Where a linear axis's beam leaves its head, a steel cover strip 62 mm wide comes down from a hump and must be laid flat on the beam. Take the head's end face and the beam's top as zero. The strip's upper side follows a 45 mm radius about a point 6.6 mm outside the end face and 45.15 mm up. The part sits inside the end face, in a trough 63 mm wide under a cover at 21.5 mm, and is held by an end cover outside, which has two round 3 mm holes, 5.4 mm deep, at ±16.5 mm and 13.5 mm up. A felt wiper in that end cover presses the strip down, and magnets in the beam's top hold it there. The strip pushes up with about 6 N, or 18 N when hot, and slides past at up to 5 m/s without grease. The axis needs two, so 2,000 a year.

Only a curved underside touches the strip, so I make a comb: a 2 mm back wall with six ribs, 11 mm apart, that reach 20 mm into the head. Their lower edges form an arc of 44.2 mm radius, 0.8 mm off the strip's path, so that the strip is not pinched against the beam. The comb alone does not lay the strip flat: at the end face its edge is still 1.4 mm above the beam, and the wiper and magnets close the gap.

Acetal slides dry on steel, but hot running at full speed is a weak spot. Even spread over the whole underside that the strip can touch, about 270 mm², 18 N at 5 m/s makes 0.33 MPa·m/s, and plain acetal bears only about 0.1 in steady running; 6 N makes 0.11. In a stroke of 800 mm the top speed lasts only moments, so the wear depends on the duty. Before the material is settled, the ribs must be run hot at the fastest cycle and measured; if they wear, I would try acetal with PTFE in the same mould.

At 2,000 a year a simple two-plate mould is reasonable. It parts at the back wall, and the ribs thin from 2 to 1.3 mm toward their tips so that they release. The width of 59 mm leaves 2 mm to each side of the trough.

Two hexagonal pegs, 3.3 mm across corners and 4 mm long, press into the 3 mm holes. Only their corners crush, which keeps the force low and forgives moulding tolerances.

The model, in CadQuery:

```python
"""Deflector. Its back lies on x = 0 and the beam's top on z = 92; the curved ribs lay the strip down."""

import math
import cadquery as cq

MOULDED_R = 0.6
PROFILE_H = 92
SLIDE_L = 360
SLIDE_TOP = 117
STRIP_W = 62
STRIP_T = 0.15
STRIP_Z, STRIP_FLAT_X, STRIP_R, STRIP_TURN = 109, 133, 45, 30  # its hump inside the slide
STRIP_SIN, STRIP_COS = math.sin(math.radians(STRIP_TURN)), math.cos(math.radians(STRIP_TURN))
STRIP_SLOPE = (STRIP_Z - PROFILE_H - (2 * STRIP_R + STRIP_T) * (1 - STRIP_COS)) / STRIP_SIN  # straight between the bends
STRIP_DOWN_X = STRIP_FLAT_X + (2 * STRIP_R + STRIP_T) * STRIP_SIN + STRIP_SLOPE * STRIP_COS
COVER_T = 3
COVER_TOP = SLIDE_TOP - 0.5  # cover and end pieces stay under the mounting face
REBATE_Z = COVER_TOP - COVER_T
RIB_DRAFT = 1
PIN_DRAFT = 0.6
PEG_Y = 16.5
PEG_Z = 105.5
PEG_D = 3
PEG_L = 4
PEG_PRESS = 0.3  # across the corners of a hexagon, which crush in the round hole
DEFLECTOR_L, DEFLECTOR_W, DEFLECTOR_WALL, DEFLECTOR_RIBS, DEFLECTOR_RIB_PITCH = 20, 59, 2, 6, 11
DEFLECTOR_TOP, DEFLECTOR_TIP_Z, DEFLECTOR_GAP = REBATE_Z - 0.2, 104, 0.8  # wiper and magnets close the gap
SIDES = (-1, 1)


root = DEFLECTOR_WALL / 2
tip = root - DEFLECTOR_L * math.tan(math.radians(RIB_DRAFT))
height = DEFLECTOR_TOP - PROFILE_H

base = cq.Workplane("XY", origin=(0, 0, PROFILE_H))
rib = (
    base.polyline([(0, -root), (0, root), (-DEFLECTOR_L, tip), (-DEFLECTOR_L, -tip)])
    .close()
    .extrude(height)
)
deflector = base.center(-DEFLECTOR_WALL / 2, 0).rect(DEFLECTOR_WALL, DEFLECTOR_W).extrude(height)
for i in range(DEFLECTOR_RIBS):
    y = (i - (DEFLECTOR_RIBS - 1) / 2) * DEFLECTOR_RIB_PITCH
    deflector = deflector.union(rib.translate((0, y, 0)))
deflector = (
    deflector.edges("|Z")
    .edges(
        cq.selectors.BoxSelector(
            (-DEFLECTOR_WALL - 0.1, -DEFLECTOR_W / 2 + 0.1, PROFILE_H),
            (-DEFLECTOR_WALL + 0.1, DEFLECTOR_W / 2 - 0.1, DEFLECTOR_TOP),
        )
    )
    .fillet(MOULDED_R)
)

side_profile = (
    cq.Workplane("XZ")
    .polyline([
        (0, PROFILE_H), (0, DEFLECTOR_TOP), (-DEFLECTOR_WALL, DEFLECTOR_TOP), (-DEFLECTOR_L, DEFLECTOR_TIP_Z),
        (-DEFLECTOR_L, PROFILE_H),
    ])
    .close()
    .extrude(STRIP_W, both=True)
)
strip_bend = (
    cq.Workplane("XZ")
    .center(STRIP_DOWN_X - SLIDE_L / 2, PROFILE_H + STRIP_T + STRIP_R)
    .circle(STRIP_R - DEFLECTOR_GAP)
    .extrude(STRIP_W, both=True)
)
deflector = deflector.intersect(side_profile.intersect(strip_bend))

pegs = (
    cq.Workplane("YZ")
    .pushPoints([(side * PEG_Y, PEG_Z) for side in SIDES])
    .polygon(6, PEG_D + PEG_PRESS)
    .extrude(PEG_L, taper=PIN_DRAFT)
)
deflector = deflector.union(pegs).faces(">X").edges().chamfer(0.4)

result = deflector
```
